A microplate of 127.76 x 85.48 mm (±0.25), up to 300 g, rests on this part, which floats on magnets and sinks 3 mm under pipette tips. Grippers set plates down 1 mm off and hold them by the long sides; users must see which way round it stands.

From the centre of its underside: at ±45, ±37.8 it holds steel cups, 8 mm across, from 1.6 to 4.6 mm up, with 6 mm magnets in them that reach down to 0.1 mm. At ±58.3, ±31 it holds bushes, 5.56 mm across, with 6.4 mm flanges from 2.0 to 2.5 mm up. Fixed screw heads, 6 mm across and 1.5 high, rest on the flanges and must stay below the plate at full stroke, also when the deck tilts 1.6° lengthwise. At full stroke the deck lands on four pads of the base, 5 mm square and 0.4 mm high, centred at ±47, ±29; the base's own magnets face the deck's and lie 0.1 mm under the base's top.

The magnets lift 7.7 N; 2 N must remain under the heaviest plate. Room is 150 x 105 mm, up to 22 mm high. Spills and ethanol occur. We need 400 a year, without dies.

Lift sets the weight: 7.7 - 2.9 - 2 leaves 2.8 N for the deck. Milled from 6061 it comes to about 2.1 N with its inserts; steel would be near 6 N.

The slab is 7.5 mm thick. Counterbores 5.5 mm deep keep the screw heads 0.5 mm under the face at full stroke and about 0.2 mm when tilted, and leave 2 mm of seat for each bush. The cup pockets are blind from below, so spills on the face don't reach the magnets from above; 0.95 mm of wall stands beside them.

Four L-shaped guides, 3 mm thick and 8.5 mm high, form a 128.4 x 86.2 mm nest. Their 1.5 mm inner bevels catch a misplaced plate. The inside corners are relieved at R2.6, so a round cutter leaves nothing for the plate's corner to ride on. This thins the wall to 0.86 mm at the corner, but plates bear on the 3 mm arms beside it. On the three guides without an outer bevel, the inner one runs out through this thin wall and leaves a sharp outer edge; on the fourth, the outer bevel cuts right across the wall and leaves a sharp inner edge. All four edges must be broken by 0.2 mm. The long sides stay open between the guides and are recessed 3 mm for fingers. One guide has an outer bevel to show the way round. Guides and bush seats are cut in the same set-up, which aligns the nest to the screws.

CAD program (build123d, mm):

```python
"""Deck."""

from math import radians, tan
from build123d import *

LENGTH, WIDTH, CORNER_R = 127.6, 85.6, 3  # within the ANSI/SLAS 1 footprint, 127.76 x 85.48 +-0.25
DECK_H = 7.5
STROKE = 3  # until the deck lands on four pads
EDGE = 0.25  # broken edges
DECK_CHAMFER = 0.5  # along the long sides
RECESS_L, RECESS_DEPTH, RECESS_ANGLE = 75.5, 3, 70  # length half way down its slanted ends
RECESS_ROOT_R, RECESS_LIP_R = 2.5, 1.5
SLOPE_W = 2.8  # each short end slopes down to the underside of the guides
NEST_L, NEST_W = 128.4, 86.2  # nest for an ANSI/SLAS 1 plate
WALL, ARM, GUIDE_R = 3, 10, 7
GUIDE_H, GUIDE_DROP = 8.5, 1.8  # above and below the deck's face
LEAD_IN = 1.5
RELIEF_R, RELIEF_INSET, RELIEF_BLEND_R = 2.6, 1.5, 2
WEB_R = 3  # blends each guide into the long side
KEY_BEVEL, KEY_R = 1, 3  # outer bevel of the front left guide, which marks the way round
MAGNET_X, MAGNET_Y = 45, 37.8
UPPER_H = 3
MAGNET_SINK = 0.1  # a pair stays 0.6 apart on the pads
CUP_D = 8
CUP_FLOOR = 1.5
CUP_POCKET_D, CUP_MOUTH_D = CUP_D + 0.1, 8.5
POST_X, POST_Y = 58.3, 31
COUNTERBORE_D, COUNTERBORE_MOUTH_D = 6.6, 7.4
HEAD_H = 1.5
HEAD_SINK = 0.5
SEAT_D = 5.5
FLANGE_H = 0.5
LEDGE_Z, TOP_Z = DECK_H - GUIDE_DROP, DECK_H + GUIDE_H
OVER_L, OVER_W = NEST_L + 2 * WALL, NEST_W + 2 * WALL
ARM_X, ARM_Y = NEST_L / 2 - ARM, NEST_W / 2 - ARM
CUP_POCKET_DEPTH = MAGNET_SINK + UPPER_H + CUP_FLOOR
COUNTERBORE_DEPTH = STROKE + HEAD_SINK + HEAD_H + FLANGE_H
CORNERS = [(-1, -1), (1, -1), (1, 1), (-1, 1)]
MAGNETS = [(i * MAGNET_X, j * MAGNET_Y) for i, j in CORNERS]
POSTS = [(i * POST_X, j * POST_Y) for i, j in CORNERS]


def vertices_at(sketch, x, y):
    """The vertices at (x, y) and its mirror images."""
    return [v for v in sketch.vertices() if abs(abs(v.X) - x) + abs(abs(v.Y) - y) < 0.01]


def footprint():
    with BuildSketch() as plan:
        RectangleRounded(LENGTH, WIDTH, CORNER_R)
    return plan.sketch


def deck_plan():
    """The footprint, with a recess for fingers in each long side."""
    run = RECESS_DEPTH / tan(radians(RECESS_ANGLE))
    lip_x, lip_y = (RECESS_L + run) / 2, WIDTH / 2
    root_x, root_y = lip_x - run, lip_y - RECESS_DEPTH
    with BuildSketch() as plan:
        add(footprint())
        with PolarLocations(0, 2):
            Polygon((-lip_x, lip_y), (-root_x, root_y), (root_x, root_y), (lip_x, lip_y), align=None, mode=Mode.SUBTRACT)
        fillet(vertices_at(plan, root_x, root_y), RECESS_ROOT_R)
        fillet(vertices_at(plan, lip_x, lip_y), RECESS_LIP_R)
    return plan.sketch


def corner_plan(extra=0):
    """The four corners that the guides take up."""
    with BuildSketch() as plan:
        RectangleRounded(OVER_L + 2 * extra, OVER_W + 2 * extra, GUIDE_R)
        Rectangle(2 * ARM_X, 2 * OVER_W, mode=Mode.SUBTRACT)
        Rectangle(2 * OVER_L, 2 * ARM_Y, mode=Mode.SUBTRACT)
    return plan.sketch


def ledge_plan():
    """The top layer of the deck, which reaches out under the guides."""
    with BuildSketch() as plan:
        add(deck_plan())
        add(corner_plan())
        fillet(vertices_at(plan, ARM_X, WIDTH / 2), WEB_R)
    return plan.sketch


def nest_plan():
    """The room for the plate, relieved at its corners."""
    with BuildSketch() as plan:
        Rectangle(NEST_L, NEST_W)
        with GridLocations(NEST_L - 2 * RELIEF_INSET, NEST_W - 2 * RELIEF_INSET, 2, 2):
            Circle(RELIEF_R)
        fillet(plan.edges().filter_by(GeomType.LINE).vertices(), RELIEF_BLEND_R)
    return plan.sketch


def key_plan():
    """The line that the key bevel follows: it cuts across the corner, and so dips there."""
    with BuildSketch() as plan:
        Rectangle(OVER_L, OVER_W)
        chamfer(plan.vertices(), GUIDE_R)
        fillet(plan.vertices(), KEY_R)
    return plan.sketch


def guides():
    """Four L-shaped walls, bevelled as thick blocks and then trimmed to the outline."""
    with BuildPart() as walls:
        with BuildSketch(Plane.XY.offset(LEDGE_Z)):
            add(corner_plan(extra=WALL))
            add(nest_plan(), mode=Mode.SUBTRACT)
        extrude(amount=TOP_Z - LEDGE_Z)
        chamfer(walls.edges().group_by(Axis.Z)[-1], LEAD_IN)
        extrude(corner_plan(), TOP_Z, mode=Mode.INTERSECT)
    return walls.part


def key_cut():
    """What the key bevel takes off the front left guide."""
    with BuildPart() as cut:
        with Locations((0, 0, TOP_Z - KEY_BEVEL - WALL)):
            Box(OVER_L / 2, OVER_W / 2, KEY_BEVEL + WALL, align=(Align.MAX, Align.MAX, Align.MIN))
        with BuildSketch(Plane.XY.offset(TOP_Z - KEY_BEVEL - WALL)):
            offset(key_plan(), WALL)
        extrude(amount=KEY_BEVEL + WALL, taper=45, mode=Mode.SUBTRACT)
    return cut.part


with BuildPart() as deck:
    extrude(deck_plan(), LEDGE_Z)
    chamfer(deck.edges().group_by(Axis.Z)[0], EDGE)
    with BuildSketch(Plane.XY.offset(LEDGE_Z)):
        add(ledge_plan())
    extrude(amount=GUIDE_DROP)
    chamfer(deck.edges().group_by(Axis.Z)[-1].filter_by_position(Axis.X, -ARM_X, ARM_X), DECK_CHAMFER)
    add(guides())
    add(key_cut(), mode=Mode.SUBTRACT)
    with BuildSketch(Plane.XZ):
        Polygon((LENGTH / 2, LEDGE_Z), (LENGTH / 2, DECK_H), (LENGTH / 2 - SLOPE_W, DECK_H), align=None)
        mirror(about=Plane.YZ)
    extrude(amount=ARM_Y, both=True, mode=Mode.SUBTRACT)
    with Locations(Plane.XY.offset(DECK_H)), Locations(POSTS):
        CounterSinkHole(COUNTERBORE_D / 2, COUNTERBORE_MOUTH_D / 2, COUNTERBORE_DEPTH, 90)
        Hole(SEAT_D / 2, DECK_H)
    with Locations(Rotation(180, 0, 0)), Locations(MAGNETS):  # from below
        CounterSinkHole(CUP_POCKET_D / 2, CUP_MOUTH_D / 2, CUP_POCKET_DEPTH, 90)

result = deck.part
```
